Two drag chains full of hoses hang behind a lifting column and must not swing into each other. Design the housing that holds their fixed ends, 80 a year.

Datum x = 0 is the plane that the chains' fixed brackets sit on, x pointing to the moving side; y is from the column's middle, z from the floor. The chains are 52 mm wide, at y = 158 and 258. Each bracket takes two M4 screws at z = 1,600, 9 mm either side of its middle. Hose couplings on the same plane take M4 screws at y = 148.25 and 248.25, z = 1,649 and 1,665.

Two welded-in partitions will face the chains at y = 189 and 227. Supports meet the rear side at y = 290.9, with M4 screws from behind at x = 20 and 90, z = 510 and 1,600. Guide the chains down to about z = 500. Moving brackets sweep beyond x = 200. Allow 50 N a chain. The hoses carry coating powder and can charge the housing, so earth it through its supports, and with it the steel hose saddles that the couplings' screws hold against the back's outside.

A plain channel does this: a back for the brackets and two sides to stop the swing. It is laser-cut and folded from 1.9 mm DC01, then painted after the partitions are welded in. Paint all over would insulate it and let it hold a charge that can spark. Before painting, mask the outside wherever the supports and hose saddles will lie on it: 25 mm strips across the rear side at z = 510 and 1,600, and patches 44 mm wide over the coupling holes, from z = 1,637 to the top edge. They reach 3 mm past the 19 mm supports and the 38 mm saddles, since masks are laid by hand. Paint round a smaller bare spot would hold the faces apart. The supports and the saddles must be bare where they meet it, too. Touch up the bare rims once both are screwed on. The program notes the masks at their holes.

The channel is 165.8 mm wide outside and runs from z = 470 to 1,675. With the partitions in place, each chain has 62 mm, or 5 mm either side, and 3 mm where the rear side's nuts stand inward. The sides are 120 mm deep overall, which keeps them 82 mm short of the moving brackets.

The rear side has four 5.4 mm holes for self-clinching M4 nuts, because the screws come from outside and chains fill the inside. Eight 4.5 mm holes in the back take the brackets and couplings. At the foot, the back turns outward in a 16 mm lip, which stiffens its free edge and points away from the chains.

CAD program (CadQuery, mm):

```python
"""Trough. The lift chains' fixed runs and loops hang in it. x counts from the back's outside, 1.9 mm behind the brief's x = 0; z counts from its foot, 470 mm above the floor."""

import cadquery as cq

T19 = 1.9
P19 = 19.05
CLEAR = {3: 3.4, 4: 4.5, 5: 5.5, 6: 6.6, 8: 9, 10: 11, 12: 13.5}
CLINCH = {3: (4.2, 6.3, 1.5), 4: (5.4, 7.9, 2)}  # self-clinching nuts: hole, body, height
BELT_Z = 36
CLAMP_MOUNT_V = 8.3
DRIVE_X = 157
BELT_X = DRIVE_X + BELT_Z
BRACKET_X = BELT_X - CLAMP_MOUNT_V
STRUT = 23.812
TUBE_X1 = -BRACKET_X - P19 / 2 - STRUT
COVER_REAR_Z = [510 + 545 * k for k in range(6)]
CHAIN_AXIS = 16
CHAIN_END_SCREWS = [(3, -9), (3, 9)]
LIFT_CHAIN_R = 100
LIFT_CHAIN_Z = 1597
LANE_Y = (158, 258)
LANE_W = 62
TROUGH_IN = TUBE_X1 - 2 * (CHAIN_AXIS + LIFT_CHAIN_R)
TROUGH_X, TROUGH_Y = TROUGH_IN - T19, (LANE_Y[0] - LANE_W / 2 - T19, LANE_Y[1] + LANE_W / 2 + T19)
TROUGH_D = 120
TROUGH_Z0 = 470
TROUGH_Z1 = 1675
TROUGH_LIP = 16
STAY_Z = COVER_REAR_Z[0:3:2]
STAY_NUTS_X = (-430, -360)
COUPLING_SCREWS_Z = (1649, 1665)
LIFT_LINES = {"hose": [(11, -16, 4), (11, -3.5, 4)], "lance": [(8, 9, 4)], "roll": [(6, 18, 4)],
              "gun": [(5, -19, -5.5), (5, -0.5, -5.5)], "air": [(4, -13, -5.5), (4, -6.5, -5.5)], "earth": [(4, 9, -5.5)], "gap": [(4, 17, -5.5)]}
COUPLING_Y = sum(v for _, v, _ in LIFT_LINES["hose"]) / 2

TROUGH_CHAIN_SCREWS = [(y + v, LIFT_CHAIN_Z + u) for y in LANE_Y for u, v in CHAIN_END_SCREWS]
COUPLING_SCREWS = [(y + COUPLING_Y, z) for y in LANE_Y for z in COUPLING_SCREWS_Z]
STAY_NUTS = [(x, z) for z in STAY_Z for x in STAY_NUTS_X]

(front, rear), height, root = TROUGH_Y, TROUGH_Z1 - TROUGH_Z0, 3 * T19

# Back and sides
channel = (
    cq.Workplane("XY", origin=(0, front, root))
    .box(TROUGH_D, rear - front, height - root, centered=False)
    .edges("|Z and <X").fillet(2 * T19)
)
inside = (
    cq.Workplane("XY", origin=(T19, front + T19, root))
    .box(TROUGH_D, rear - front - 2 * T19, height - root, centered=False)
    .edges("|Z and <X").fillet(T19)
)

# Lip, folded backwards at the foot
lip_w = rear - front - 2 * root
lip = (
    cq.Workplane("XY", origin=(-TROUGH_LIP, front + root, 0))
    .box(TROUGH_LIP + T19, lip_w, root, centered=False)
    .edges("|Y and >X and <Z").fillet(2 * T19)
)
above_lip = (
    cq.Workplane("XY", origin=(-TROUGH_LIP, front + root, T19))
    .box(TROUGH_LIP, lip_w, root - T19, centered=False)
    .edges("|Y and >X and <Z").fillet(T19)
)

# Kept bare of paint outside, to earth it: 25 mm strips across the rear side, centred on these holes
stay_holes = (
    cq.Workplane("XZ", origin=(0, rear, 0))
    .pushPoints([(x - TROUGH_X, z - TROUGH_Z0) for x, z in STAY_NUTS])
    .circle(CLINCH[4][0] / 2)
    .extrude(T19)
)
# Bare outside too, for the hose saddles: patches 44 mm wide, centred on the coupling holes, from z = 1167 to the top edge
back_holes = (
    cq.Workplane("YZ")
    .pushPoints([(y, z - TROUGH_Z0) for y, z in TROUGH_CHAIN_SCREWS + COUPLING_SCREWS])
    .circle(CLEAR[4] / 2)
    .extrude(T19)
)

result = channel.cut(inside).union(lip.cut(above_lip)).cut(stay_holes).cut(back_holes)
```
